- Lines the hollow motor shaft of a robot joint, so that wires never touch the spinning shaft. It also carries the output's turning to an encoder at the far end.
- Datum: the end face of the output flange's nose; distances run inward.
- Flange: a seat 21.66 mm across and 5 mm deep, then a throat of 20.5 mm. The tube is fixed here, and the joint must hold grease back.
- Motor shaft: 21 mm bore, from 6.6 to 125.5 mm, at up to 2,000 rpm.
- Ball bearing: 20 mm bore, from 128.5 to 132.5 mm.
- Encoder ring: 20 mm bore, from 132.5 to 137.5 mm, held by a set screw.
- It is fitted from the flange's side, after shaft and bearing and before the encoder ring. Ring and bearing must come off again.
- Rubber edge grommet: made for an 18 mm bore, pushed 4 mm into the tube at the flange's end to guard the wires; it takes up 1 mm all round.
- A 5.2 mm bundle passes with its plugs on; keep 16 mm clear.
- 8,000 a year.

The encoder reads whatever this tube does, so it must run true. I turn it from drawn 6061 tube and part it off at 137.5 mm.

The body is 19.96 mm across. That leaves 0.5 mm to the spinning shaft all round and 0.04 mm of play in the bearing and ring, so they slide on and off by hand. A drop of removable retaining compound takes up the play.

The foot is thicker, 21.6 mm across and 5 mm long. It stops against the throat's edge, which sets the depth, and leaves 0.03 mm for glue all round. With the foot at the flange's end the tube goes in from that side, and only its plain top has to pass the bearing. The glued foot also closes the way out for grease.

The bore is 18 mm, which fits the grommet and leaves 16 mm clear inside it. The wall of almost 1 mm leaves the plugs as much room as it can, so the set screw is only snugged.

CAD program (FreeCAD, mm):

```python
"""Large wire tube."""

import FreeCAD as App
import Part
from FreeCAD import Vector

SLIP = 0.02
WAVE_T = 1.2
HUB_TOP = 13.5
READER_T = 2.5
READ_GAP = 0.5
MOUNT_Z = HUB_TOP + READ_GAP + READER_T
MOUNT_T = 2
OUTPUT_RING_Z = MOUNT_Z + MOUNT_T + READER_T + READ_GAP
RING_HUB = 4
TUBE_FOOT = 0.8
TUBE_STOP = 0.8

bearing_w = 7
front_seal_w = 4
tube_bond = 5
tube_r = 10
tube_bore = 9
spline = -74
deck = 20

# Heights run along the joint's axis toward the encoder; the end face of the flange's nose lies at nose.
front = spline - bearing_w
front_seal = front - WAVE_T - front_seal_w
nose = front_seal - TUBE_STOP - tube_bond


def rim(shape, radius, z):
    """The circular edge of this radius at height z."""
    return [e for e in shape.Edges
            if isinstance(e.Curve, Part.Circle)
            and abs(e.Curve.Radius - radius) < 1e-4
            and abs(e.Curve.Center.z - z) < 1e-4]


# Its foot stops in the flange's nose; the rest is a slip fit in the bearing, which only its top passes.
foot, r, top = tube_r + TUBE_FOOT, tube_r - SLIP, deck + OUTPUT_RING_Z + RING_HUB - nose

tube = Part.makeCylinder(foot, tube_bond)
tube = tube.fuse(Part.makeCylinder(r, top - tube_bond, Vector(0, 0, tube_bond)))
tube = tube.cut(Part.makeCylinder(tube_bore, top + 2, Vector(0, 0, -1))).removeSplitter()
tube = tube.makeChamfer(0.2, rim(tube, foot, tube_bond))
tube = tube.makeChamfer(0.3, rim(tube, r, top))

result = tube
Part.show(result)
```
